We need half of a sleeve for a robot's upper arm, 300 a year, to cover a square drive and the elbow bracket beside it. Datum is the elbow axis and the arm's middle plane, where the other half meets it. The drive is 44 mm square and reaches from 47 to 91 mm above the axis; its flanks have M2.5 threads 61 mm up and 13.5 mm from the plane. The bracket lies 23 to 28 mm from the plane, and from 46 mm up 22 to 28 mm, where it sits on the drive. It is up to 36 mm wide, ends below in a round of 16.5 mm radius about the axis, and has M2.5 threads 16 and 30 mm up, 10 mm to each side. The elbow's drive swings with the forearm, with parts up to 38 mm from the axis and 22 mm from the plane. Falls will knock the cover.

Two shapes are joined here: a half sleeve round the drive, from 42 to 89.5 mm, and a round-ended tongue, 44 mm wide, down over the elbow. Together they make an undercut shell with a long lip, which PA12 powder printing gives without a tool at this volume.

The tongue's underside stays 24 mm from the middle plane, 2 mm clear of the swinging forearm. The sleeve's flanks begin only at 52 mm, well outside that swing.

Over the bracket the cover is 3 mm thick, so the four screw heads can sink in by 1 mm. A recess 38 mm wide leaves the bracket 1 mm on each side. The flanks are 2.1 mm thick and have one more screw each, on a small pad that bears on the drive. The edge stops 0.25 mm short of the middle plane, half of a 0.5 mm seam.

CAD program (build123d, mm):

```python
"""Arm drive cover."""

from typing import NamedTuple
from build123d import *

X = Vector(1, 0, 0)
Y = Vector(0, 1, 0)
Z = Vector(0, 0, 1)
BOTH = (1, -1)
UPPER_ARM = 118
FRONT_COVER = 2.5
ROLLER_WIDTH = 5
FLANGE_COLLAR = 1.5
MOTOR_TOP = 1
COIL_END = 1.5
BOARD_GAP = 2.5
MAGNET = 1.5
HOLDER_FLOOR = 0.5
HOLDER_GAP = 0.5
NUT_WALL = 3
SEAM = 0.5
TIE_SLOT = (3, 1.6)


class Module(NamedTuple):
    name: str
    width: float  # across the flats
    face: float  # centre to output face
    corner: float
    lid_pitch: float  # corner screws from the axis
    lid_screw: tuple  # diameter, length
    board_screw: tuple  # one of the driver's own two; None where the lid bears no load and clamps the driver
    screw: float  # in flanks and output
    across: float  # flank holes from the middle
    along: float
    thread: float  # their depth
    flange: float
    roller: float  # outside of the crossed-roller bearing
    bolt_circle: float
    pilot: float
    dowel: float
    dowels: int
    ring: float  # outside of the ring gear
    sun: float  # pitch diameters
    planet: float
    pin: float
    stator: float
    rotor: float
    stack: float
    spindle: float  # length of the output encoder's
    socket_x: float  # mouths of the two bus sockets
    socket_y: float
    socket_width: float
    plug: str
    idler: tuple  # bore, outside, width
    rated: float
    peak: float
    speed: float

    half = property(lambda m: m.width / 2)
    rear = property(lambda m: 1 - m.face)
    case_top = property(lambda m: m.face - 1 - FRONT_COVER)
    gear_top = property(lambda m: m.case_top - ROLLER_WIDTH - FLANGE_COLLAR)
    stack_end = property(lambda m: MOTOR_TOP - COIL_END - m.stack)
    case_end = property(lambda m: m.stack_end - COIL_END - BOARD_GAP)
    magnet_z = property(lambda m: m.case_end + 2)
    spindle_z = property(lambda m: m.magnet_z + MAGNET + HOLDER_FLOOR)
    shaft_end = property(lambda m: m.spindle_z + HOLDER_GAP)
    post = property(lambda m: m.lid_pitch - 3)  # inner faces of the lid's corner posts
    nut = property(lambda m: m.flange + 2 * NUT_WALL)
    orbit = property(lambda m: (m.sun + m.planet) / 2)
    stage = property(lambda m: 2 + 2 * m.planet / m.sun)
    cheek = property(lambda m: m.idler[2] + 1)
    outside = property(lambda m: m.face + m.cheek)


ARM = Module("Arm", width=44, face=23, corner=5, lid_pitch=17.5, lid_screw=(2.5, 16), board_screw=(10.6, 18), screw=2.5, across=13.5, along=8, thread=5.8,
             flange=30, roller=41, bolt_circle=20, pilot=12, dowel=2, dowels=1, ring=37, sun=6, planet=10.5, pin=3,
             stator=38, rotor=23, stack=7, spindle=26, socket_x=9, socket_y=8, socket_width=11, plug="Nano-Fit", idler=(10, 15, 4), rated=2, peak=7, speed=515)
SADDLE_WEB = 4
SLEEVE_TIE = (49, 27.5)
ARM_YAW_Z = ARM.half + SADDLE_WEB + ARM.face
ARM_COVER_R, ARM_COVER_OUT, SLEEVE_HALF, SLEEVE_TOP, SLEEVE_END, SLEEVE_FLANK = 22, 31, 24.5, 28.5, 76, 66


def point(place, p):
    return (place * Pos(*p)).position


def direction(place, v):
    return point(place, v) - place.position


SUNK = "ISO10642"
BUTTON = "ISO7380"


class Fix(NamedTuple):
    head: str
    d: float
    length: int
    grip: float
    spots: list

    def at(self, place):
        return self._replace(spots=[(point(place, p), direction(place, out)) for p, out in self.spots])


def grid(xs, ys, zs, out):
    return [(Vector(x, y, z), out) for x in xs for y in ys for z in zs]


def pair(half, middle=0):
    return (middle + half, middle - half)


ARM_COVER_FIX = Fix(BUTTON, 2.5, 6, 2, grid((16, 30), pair(10), [ARM.outside], Z))
SLEEVE_FIX = Fix(BUTTON, 2.5, 6, 1.5, [(Vector(UPPER_ARM - ARM_YAW_Z - ARM.along, k * ARM.half, ARM.across), Y * k) for k in BOTH])
CUT = Mode.SUBTRACT


def outline(corners):
    """A sketch through (u, v) corners; a third number rounds that corner."""
    with BuildSketch() as sketch:
        Polygon(*[c[:2] for c in corners], align=None)
        for u, v, radius in (c for c in corners if len(c) == 3):
            fillet(sketch.vertices().sort_by_distance((u, v, 0))[0], radius)
    return sketch.sketch


def mirrored(half):
    """Corners on one side of the u axis, and their images on the other."""
    return half + [(u, -v, *r) for u, v, *r in reversed(half)]


def slab(u0, u1, v0, v1, radius=0):
    return outline([(u, v, radius) if radius else (u, v) for u, v in ((u0, v0), (u1, v0), (u1, v1), (u0, v1))])


def disc(d, at=(0, 0)):
    with BuildSketch() as sketch:
        with Locations(at):
            Circle(d / 2)
    return sketch.sketch


def tie_slot(at, turn=0):
    return Pos(*at) * Rot(Z=turn) * slab(*pair(-TIE_SLOT[0] / 2), *pair(-TIE_SLOT[1] / 2))


def lug(radius, half):
    """A round end about the origin that runs on through the corners of one half."""
    with BuildSketch() as sketch:
        with BuildLine():
            Polyline(*[c[:2] for c in mirrored([(0, radius), *half])])
            ThreePointArc((0, -radius), (-radius, 0), (0, radius))
        make_face()
        for u, v, r in (c for c in mirrored(half) if len(c) == 3):
            fillet(sketch.vertices().sort_by_distance((u, v, 0))[0], r)
    return sketch.sketch


def along_x(sketch, x0, x1, mode=Mode.ADD):
    return extrude(Plane.YZ.offset(x0) * sketch, x1 - x0, dir=X, mode=mode)


def along_y(sketch, y0, y1, mode=Mode.ADD):
    return extrude(Plane.XZ.offset(-y0) * sketch, y1 - y0, dir=Y, mode=mode)


def along_z(sketch, z0, z1, mode=Mode.ADD):
    return extrude(Plane.XY.offset(z0) * sketch, z1 - z0, dir=Z, mode=mode)


def turned(profile, mode=Mode.ADD):
    """A body of revolution about z through (radius, z) corners."""
    return revolve(Plane.XZ * outline(profile), Axis.Z, mode=mode)


class Bore(NamedTuple):
    kind: str  # drill, flute (drilled before the seat that halves it), sink (with a countersink), flat (a counterbore), ream, ledge (reamed part way down a drilled hole) or tap
    d: float
    at: Vector
    out: Vector
    depth: float
    through: bool = True
    head: float = 0


CLEARANCE = {2: 2.4, 2.5: 2.9, 3: 3.4, 4: 4.5}
PITCH = {2: 0.4, 2.5: 0.45, 3: 0.5, 4: 0.7}
TAP_RUN_OUT, DRILL_POINT = 1.6, 0.19  # pitches of drilled hole under a blind thread; diameters of cone on a drill


def clearance(fix, recess=0):
    """The holes that a pattern's screws pass, counterbored by recess."""
    sunk = fix.head == SUNK
    holes = [Bore("sink" if sunk else "drill", CLEARANCE[fix.d], p + out * fix.grip, out, fix.grip, head=2.24 * fix.d * sunk) for p, out in fix.spots]
    return holes + [Bore("flat", 2 * fix.d + 0.5 * (fix.head == BUTTON), p + out * (fix.grip + recess), out, recess, False) for p, out in fix.spots if recess]


def drilled(part, holes):
    """Cuts the holes, and notes them and the undrilled blank on the piece for the machines."""
    blank, cutters = part.part, []
    for h in holes:
        r = h.d / 2
        wall = [(h.head / 2, 0), (r, r - h.head / 2), (r, -h.depth)] if h.head else [(r, 0), (r, -h.depth)]
        if h.kind == "tap" and not h.through:
            wall += [(r - PITCH[h.d] / 2, -h.depth), (r - PITCH[h.d] / 2, -h.depth - TAP_RUN_OUT * PITCH[h.d])]
        if h.kind == "flute":
            wall += [(r / 10, -h.depth - 0.9 * DRILL_POINT * h.d)]
        cutters.append(Plane(h.at, z_dir=h.out) * turned([(0, 0), *wall, (0, wall[-1][1])], Mode.PRIVATE))
    add(cutters, mode=CUT)
    piece = part.part
    piece.blank, piece.holes = blank, holes
    return piece


def bosses(fix, d, height=None):
    for p, out in fix.spots:
        extrude(Plane(p, z_dir=out) * disc(d), height or fix.grip, dir=out)


def blister(radius, end, z0, z1, edge):
    """A round-ended strip whose top edge is rounded, but not at its open end."""
    with BuildPart() as part:
        along_z(lug(radius, [(end, radius)]), z0, z1)
        fillet(part.edges().group_by(Axis.Z)[-1].sort_by(Axis.X)[:-1], edge)
    return part.part


def make_arm_cover(idler):
    """Half of the sleeve round the drive, with a tongue over the elbow bracket; its flanks leave the drive's lowest 5 mm bare.
    x runs up the arm from the elbow axis, and z outward from the middle plane. With idler it is the other half."""
    low, top = UPPER_ARM - SLEEVE_END, UPPER_ARM - SLEEVE_TOP
    with BuildPart() as part:
        along_x(outline([(-SLEEVE_HALF, SEAM / 2), (SLEEVE_HALF, SEAM / 2), (SLEEVE_HALF, ARM_COVER_OUT, 6), (-SLEEVE_HALF, ARM_COVER_OUT, 6)]), low, top)
        add(blister(ARM_COVER_R, low, ARM.face + 1, ARM_COVER_OUT, 4))
        along_x(slab(-ARM.half - 0.4, ARM.half + 0.4, -10, ARM.outside, 3), low + 0.01, top, CUT)
        along_x(slab(-ARM.half - 0.4, ARM.half + 0.4, -10, ARM.face + 1), low, top, CUT)
        along_x(slab(-SLEEVE_HALF, SLEEVE_HALF, -10, ARM.face + 1), low, UPPER_ARM - SLEEVE_FLANK, CUT)
        along_z(lug(19, [(top, 19)]), ARM.face, ARM.outside, CUT)
        holes = clearance(ARM_COVER_FIX, 2)
        if idler:  # way in for the yaw lead, with an eye to tie it to
            along_z(slab(48, 62, -14, 14, 4), ARM.outside, ARM_COVER_OUT, CUT)
            along_y(Pos(*SLEEVE_TIE) * slab(-5, 5.5, -3.5, 3.5) - tie_slot(SLEEVE_TIE, 90), -3, 3)
        else:
            bosses(SLEEVE_FIX, 8)
            holes += clearance(SLEEVE_FIX, 2)
        return drilled(part, holes)


result = make_arm_cover(idler=False)
```
